- One sheet of the rotor core of a servo motor, 3,000 rpm.
- Datum: the shaft axis and the middle of the key.
- Shaft seat 30 h6. The key is 8 mm wide and 100 mm long, and its top stands 18 mm from the axis. Peak torque 43 N m.
- The core is two packs, each 55 mm long, on that one key.
- Each pack carries eight glued arc magnets, 42 degrees wide, with an inner radius of 35.03 mm. They must be placed evenly.
- The second pack's magnets must stand 7.5 degrees off the first's, to cancel cogging.
- Low inertia is wanted, for quick starts.
- 1,100,000 sheets a year, bonded into packs.

Two packs at different angles on one key suggest two sheets and two dies. One is enough if the pole pattern stands 3.75 degrees off the keyway: turn the second pack over and it lands 3.75 degrees the other way, 7.5 in all.

The sheet is 0.5 mm M400-50A with bonding varnish, from a progressive die. Its outside is 70 mm, which leaves 0.03 mm for glue. Eight nibs, 1.6 mm wide and 0.8 mm high, stand in the 1.8 mm gaps between magnets and place them without a fixture for each pole.

Eight 11 mm holes on a 51 mm circle cut the inertia. Each lies under the middle of a magnet, where the flux parts to both sides and the core carries least.

The bore is 30.04 mm, so packs slide on. At 43 N m the key sees 2.9 kN, about 10 MPa on its flank.

CAD program (FreeCAD, mm):

```python
"""Rotor lamination. The keyway stands half the skew off the poles, so a pack that is turned over is offset by the whole of it."""

import FreeCAD as App
import Part
from FreeCAD import Vector

SHEET = 0.5
POLES, SKEW, ROTOR_CORE_D, POCKET_D, POCKET_CIRCLE = 8, 7.5, 70, 11, 51
POLE_PITCH = 360 / POLES
NIB_W, NIB_H = 1.6, 0.8
CORE_SEAT_D = 30
CORE_KEY = (8, 7, 100, 4, 3.3)
POLE_ANGLES = [POLE_PITCH * (k + 0.5) + SKEW / 2 for k in range(POLES)]

ORIGIN, Z_AXIS = Vector(0, 0, 0), Vector(0, 0, 1)


def rounded_plate(length, width, radius, corner):
    plate = Part.makeBox(length, width, SHEET, corner)
    upright = [e for e in plate.Edges if e.BoundBox.ZLength > SHEET / 2]
    return plate.makeFillet(radius, upright)


# The seam of the disc lies under a nib, that of the bore in the keyway
disc = Part.makeCylinder(ROTOR_CORE_D / 2, SHEET).rotated(ORIGIN, Z_AXIS, SKEW / 2)
nib = rounded_plate(2 * NIB_H, NIB_W, 0.3, Vector(ROTOR_CORE_D / 2 - NIB_H, -NIB_W / 2, 0))
nibs = [nib.rotated(ORIGIN, Z_AXIS, SKEW / 2 + k * POLE_PITCH) for k in range(POLES)]
lamination = disc.multiFuse(nibs).removeSplitter()

pocket = Part.makeCylinder(POCKET_D / 2, SHEET, Vector(POCKET_CIRCLE / 2, 0, 0))
for angle in POLE_ANGLES:
    lamination = lamination.cut(pocket.rotated(ORIGIN, Z_AXIS, angle))

bore = Part.makeCylinder(CORE_SEAT_D / 2 + 0.02, SHEET).rotated(ORIGIN, Z_AXIS, 90)
key_w = CORE_KEY[0] + 0.04
keyway = rounded_plate(key_w, CORE_SEAT_D / 2 + CORE_KEY[4], 0.3, Vector(-key_w / 2, 0, 0))
lamination = lamination.cut(bore).cut(keyway).removeSplitter()

result = lamination
Part.show(result)
```
